- **Purpose:** join the rear mounting of a mower's deck-lift actuator to the chassis rail beneath it.
- **Datum:** the point on the rail's top level directly under the actuator's eye. The eye's axis is 22.95 mm above.
- **Rail:** 25.4 mm wide, its top from 1.6 to 27 mm outboard. A side plate stands at 27 mm.
- **Placing:** the rail has an 8 mm hole, 34 mm behind and 14.3 mm outboard, for a locating pin.
- **Eye lugs:** two upright 6.35 mm plates, 16 mm apart, centred on the datum. Each has a tab 20 mm wide and 4.76 mm deep, centred 6 mm behind the eye.
- **Actuator:** its gear case begins 14 mm ahead of the eye and hangs 19 mm below the axis.
- **Load:** 2,550 N rearward at the eye.
- **Outdoors, wet.** 1,200 a year, left and right hand.

The actuator's line lies just inboard of the rail, so one lug stands over the rail and the other overhangs it. A flat plate bridges this: 56 × 48 mm, laser cut from 6.35 mm S235.

The inner lug takes half the load, 1,275 N, about 20 mm above the plate's middle. That twists the overhang with 25 N m, and 3 × 25,000 / (56 × 6.35²) gives 33 MPa.

The plate ends 11 mm ahead of the eye. Further forward it would meet the gear case, which hangs to 4 mm above the rail, lower than the plate's top. Behind the eye it runs back 45 mm, to spread the tilting load along the rail and take in the pin hole.

Two slots of 20.3 × 6.65 mm place the lugs. The plate is thicker than the tabs are deep, so the outer tab stays 1.6 mm clear of the rail. Turned over, the same plate fits the other side.

The model, in CadQuery:

```python
"""Actuator foot. The origin lies under the actuator's eye, halfway up the plate and so 3.175 above the rail's top; y points out."""

import cadquery as cq

T_BEAM = 4.76
T_PLATE = 6.35
RAIL_W = 25.4
TAB_W, TAB_PLAY = 20, 0.15  # tabs place a plate in its slots for welding
TAB_SLOT = (TAB_W + 2 * TAB_PLAY, T_BEAM + 2 * TAB_PLAY)
SIDE_IN = 292
ACTUATOR_Y, ACTUATOR_EYE = 265, (118, 310)
EYE_GAP = 16
EYE_FOOT_X = (-45, 11)
EYE_TAB_X = -6
JIG_X, JIG_HOLE = 84, 8  # the rail has the same hole: a pin through both places the foot for welding
EYE_LUG_Y = (ACTUATOR_Y - EYE_GAP / 2 - T_PLATE, ACTUATOR_Y + EYE_GAP / 2)

(rear, front), inner, outer = EYE_FOOT_X, EYE_LUG_Y[0] - ACTUATOR_Y - 7, SIDE_IN - ACTUATOR_Y
foot = (
    cq.Workplane("XY", origin=(rear, inner, 0))
    .box(front - rear, outer - inner, T_PLATE, centered=(False, False, True))
    .edges("|Z and <X and <Y")
    .fillet(6)
    .edges("|Z and >X and <Y")
    .fillet(2)
    .faces(">Z")
    .workplane(origin=(0, 0, 0))
    .pushPoints([(EYE_TAB_X, y + T_PLATE / 2 - ACTUATOR_Y) for y in EYE_LUG_Y])
    .rect(TAB_SLOT[0], T_PLATE + 2 * TAB_PLAY)
    .cutThruAll()
    .pushPoints([(JIG_X - ACTUATOR_EYE[0], outer - RAIL_W / 2)])
    .hole(JIG_HOLE)
)

result = foot
```
